- Links a tug's hitch to the channel that grips the first roll cage. Datum: the pitch pin, 12 mm across, level and crosswise.
- A tongue 33 mm wide and 20 mm thick holds the pin and reaches 41 mm behind it, inside this part. A spring in it lifts the part, which pitches 10 degrees each way.
- The hitch's upright pin is 55 mm ahead of the datum, in lugs of 26 mm radius. Part and tongue yaw about it by 75 degrees each way.
- The steel channel is fixed to the rear end. Its front wall is flat down to 7 mm below the pin's height, and bends away below that with a radius of 13 mm. The cage's near face lies 22 mm behind that end, and cage and part swing as one.
- The tug's rear corner is 342.5 mm aside of the upright pin and 71 mm ahead of it. The cage must miss it at full yaw.
- Load: 1110 N pull, straight or 115 mm off centre.
- Indoors. 100 a year.

Length comes from the sharpest turn. At 75 degrees the tug's corner lies 342.5 x sin 75 - 71 x cos 75 = 312 mm from the upright pin, measured along the drawbar. With 280 mm from pitch pin to channel, the cage's face is at 55 + 280 + 22 = 357, so it misses the corner by 45 mm.

The tongue runs inside the part, which calls for a tube. A square tube 40 x 40 x 3 has 34 mm inside: half a millimetre at each side of the tongue, and 7 mm above and below it to pitch in. That is the nominal size. Welded tube may be 0.5 mm small outside and 0.3 mm thick in each wall, which leaves 32.9 mm, too tight for the tongue, and its seam stands up inside. So take tube that gauges at least 33.2 mm inside, turn the seam to the floor, clear of the pin holes, and grind it flush over the front 65 mm.

An off-centre pull bends it with at most 1110 N x 115 mm = 128 N m. At the pin holes, the weakest section, that gives 36 MPa. S355 has plenty in hand, and it welds to the channel, though not all round: the square end meets only the flat of the channel's wall, and the tube's floor stands 5 to 13 mm off the bend. Leave the floor open, and weld the top and the upper 27 mm of both sides. With a throat of 3 mm, these seams see about 50 MPa from the off-centre pull.

The tube runs 20 mm past the pin toward the tug, which leaves 9 mm to the lugs. It is sawn and its 12 mm holes are reamed; zinc plating waits until the channel is welded on. The model has the tube at its nominal size, and gives the minimum gauge inside, the seam with its ground front and the welds to the channel as notes.

The model, in CadQuery:

```python
"""Drawbar. Along z from the pitch pin to the cage hook."""

import cadquery as cq

PITCH_PIN_D = 12
DRAWBAR, DRAWBAR_W, DRAWBAR_WALL, DRAWBAR_R, DRAWBAR_LIP = 280, 40, 3, 5, 20


def rounded_bar(width, r):
    """A square bar over the drawbar's whole length, with its long edges rounded."""
    return (
        cq.Workplane("XY", origin=(0, 0, -DRAWBAR_LIP))
        .rect(width, width)
        .extrude(DRAWBAR_LIP + DRAWBAR)
        .edges("|Z")
        .fillet(r)
    )


# Tube that gauges at least 33.2 inside, for the tongue; its seam lies in the floor (+y), ground flush over the front 65.
# The top and the upper 27 of both sides are welded to the cage hook, throat 3; the floor stands off the hook's bend and stays open
bar = rounded_bar(DRAWBAR_W, DRAWBAR_R).cut(
    rounded_bar(DRAWBAR_W - 2 * DRAWBAR_WALL, DRAWBAR_R - DRAWBAR_WALL)
)
pitch_pin = cq.Workplane("YZ").circle(PITCH_PIN_D / 2).extrude(DRAWBAR_W / 2, both=True)

result = bar.cut(pitch_pin)
```
